Please design the side member that carries a hand truck's handle; there are two per truck, so 8,000 a year.

Heights are from the toe plate's top face, on which it stands and is welded. A vertical flange touches its back, 15 mm behind its axis, up to 49 high. A cross tube is welded to it at 830. A plastic grip for a 30 mm round tube is pushed 92 mm onto its upper end. A folding frame passes close beside the lowest 530 mm, which must therefore be straight.

The user holds the grip at about 1,090, somewhat behind the frame, and pulls backward with up to 300 N. In use the truck is tipped back by about 40 degrees, and the wrist should be comfortable then. It lives outdoors.

The grip and the flange both ask for a 30 mm round section, so this is a steel tube, S355, bent once on a CNC bender and powder coated with the frame.

The hand is 260 mm above the cross tube, so 300 N gives 78 N m there. With a wall of 1.5 the section is 912 mm³ and the stress 86 MPa, a quarter of yield. The rest is reserve for knocks.

The top bends back by 45 degrees. When the truck is tipped by 40, the handle is then 5 degrees from level. The bend's radius is 90, three diameters, so the thin wall doesn't buckle, and it begins well above the cross tube's joint. About 163 mm of straight tube is left beyond it, enough for the 92 mm in the grip. Both ends are cut square.

The model, in CadQuery:

```python
"""Upright."""

import math

import cadquery as cq

POST_D = 30
WALL = 1.5
PLATE_T = 5
KNEE_Z = 975
KNEE_R = 90
HANDLE_LEAN = 45
HANDLE_L = 200


def upright_path():
    """In its own plane, x backward and y up from the toe plate."""
    knee = KNEE_Z - PLATE_T
    lean = math.radians(HANDLE_LEAN)
    dx, dy = math.sin(lean), math.cos(lean)
    setback = KNEE_R * math.tan(lean / 2)
    return (
        cq.Workplane("XY")
        .lineTo(0, knee - setback)
        .tangentArcPoint((setback * dx, knee + setback * dy), relative=False)
        .lineTo(HANDLE_L * dx, knee + HANDLE_L * dy)
    )


path = upright_path()
d = POST_D
wall = WALL

result = (
    cq.Workplane("ZX")
    .circle(d / 2)
    .circle(d / 2 - wall)
    .sweep(path)
)
```
